- In a robot gripper, a nut moves up and down and swings two levers. This part passes the force from the nut to one lever.
- It sits on a 4 mm steel pin across the lever's fork. The gap between the cheeks is 12 mm.
- The nut is phosphor bronze. Its slot is 7.1 mm wide and 11.6 mm deep along the pin.
- The lever is 14 mm long and swings 34° to each side of level, so the pin wanders 2.4 mm along the slot under load.
- Force: up to 900 N for as long as a part is gripped.
- Some workshop dust; greased once, at assembly.
- 3,000 pieces a year.

A bare pin would scrape along the bronze at every stroke. A sleeve that turns on the pin rolls there instead, and moves the sliding to a longer-lasting steel bore.

The outside is 7 mm, 0.1 mm less than the slot, so it touches only one flank at a time and can roll. The bore is 4.04 mm. At 11.6 mm long, it uses the slot's full depth and has 0.4 mm of play between the cheeks. Pressure on the pin is 900 / (4 × 11.6) = 19 MPa.

The wall is only 1.5 mm, so the material is 100Cr6, turned, hardened to 60 HRC and ground inside and outside. Chamfers of 0.3 mm on the outer edges keep them from digging into the bronze.

CAD program (OpenSCAD, mm):

```openscad
// Lever roller.

$fn = 96;

GLUE_GAP = 0.02;
FORK = 12;
PIN = 4;
ROLLER = 7;
CHAMFER = 0.3;

eps = 0.01;

// The (radius, z) section, to revolve about z.
module roller_section() {
    half = FORK / 2 - 0.2;
    bore = PIN / 2 + GLUE_GAP;
    polygon([
        [bore, -half],
        [ROLLER / 2 - CHAMFER, -half],
        [ROLLER / 2, -half + CHAMFER],
        [ROLLER / 2, half - CHAMFER],
        [ROLLER / 2 - CHAMFER, half],
        [bore, half]
    ]);
}

rotate_extrude() roller_section();
```
